- A valve body in 316L has a male M27 × 1 thread. This piece screws onto it and holds a bonnet down on thin metal diaphragms, with 9.6 kN at 25 N m.
- Datum: the body's upper face, which must stay untouched.
- Body: thread from 2 to 11 mm; plain rim, 25.6 mm across, up to 13.5 mm.
- Bonnet: flat flange, 20.15 mm across, at 13.9 mm; a 16.5 mm shaft rises from it.
- Above: the actuator's neck, 20.5 mm across, begins at 20.3 mm. A colour ring, 25 mm outside and 17 mm inside, lies on top of the piece.
- Sideways there is a lane of 40 mm, shared with the spanner.
- Gas leaking past the diaphragms' rim must reach a helium probe outside.
- 5,000 a year; no galling.

The flange lies only 0.4 mm above the body's rim, so the nut must pull on the bonnet and nothing else. Its roof sits at 13.9 mm, and its lower end stops 0.9 mm above the body.

It is 316, turned, with the thread silvered because both threads are stainless. The hexagon is 31.75 mm across flats, with corners turned down to 35 mm to leave room in the lane.

There is 10 mm of thread, then a 27.2 mm relief up to the roof. A 1.5 mm hole into this relief leads leaking gas to the probe. It is cut from the axis out past 17.5 mm, the reach of the hexagon's corners, so that it is open wherever it comes out. A hole that ended level with the flats, 15.9 mm from the axis, would be closed under a corner by 1.6 mm of metal.

The roof is 3 mm thick and bears on 89 mm², about 108 MPa. Its root is the weak place: as a plain cantilever, 9,600 / (π × 27.2) × 4.3 / 1.5 = 320 MPa. That is above annealed 316's yield; the ring's stiffness lowers it, but a torque test must decide. The round top is flat for the colour ring.

CAD program (CadQuery, mm):

```python
"""Bonnet nut. Heights are from its lower end, 0.9 mm above the body's upper face."""

import cadquery as cq

EDGE = 0.2
RELIEF_IN = 0.2  # an inside relief is this much wider than its thread
BOSS_D = 27
NUT_H = 16
NUT_FLATS = 31.75
NUT_CORNERS = 35
NUT_BEVEL = 2.2
NUT_HEX_H, CROWN_D, CROWN_Z, CROWN_R = 13, 31.4, 13.8, 1.5
NUT_TEST_D, NUT_TEST_Z = 1.5, 11.4
NUT_ROOF_Z, NUT_THREAD_L, NUT_BORE = 13, 10, 16.7


nut = (
    cq.Workplane("XZ")
    .moveTo(BOSS_D / 2 + EDGE, 0)
    .lineTo(NUT_CORNERS / 2 - NUT_BEVEL, 0)
    .lineTo(NUT_CORNERS / 2, NUT_BEVEL)
    .lineTo(NUT_CORNERS / 2, NUT_HEX_H)
    .lineTo(CROWN_D / 2, CROWN_Z)
    .lineTo(CROWN_D / 2, NUT_H - CROWN_R)
    .tangentArcPoint((-CROWN_R, CROWN_R), relative=True)
    .lineTo(NUT_BORE / 2, NUT_H)
    .lineTo(NUT_BORE / 2, NUT_ROOF_Z + EDGE)
    .lineTo(NUT_BORE / 2 + EDGE, NUT_ROOF_Z)
    .lineTo((BOSS_D + RELIEF_IN) / 2, NUT_ROOF_Z)
    .lineTo((BOSS_D + RELIEF_IN) / 2, NUT_THREAD_L)
    .lineTo(BOSS_D / 2, NUT_THREAD_L)
    .lineTo(BOSS_D / 2, EDGE)
    .close()
    .revolve(360, (0, 0), (0, 1))
)
nut = nut.intersect(
    cq.Workplane("XY")
    .polygon(6, NUT_FLATS, circumscribed=True)
    .extrude(NUT_H)
    .rotate((0, 0, 0), (0, 0, 1), 30)
)

# leak-test hole, from the axis out past the hexagon's corners
nut = nut.cut(
    cq.Workplane("XZ", origin=(0, 0, NUT_TEST_Z))
    .circle(NUT_TEST_D / 2)
    .extrude(NUT_CORNERS)
)

result = nut
```
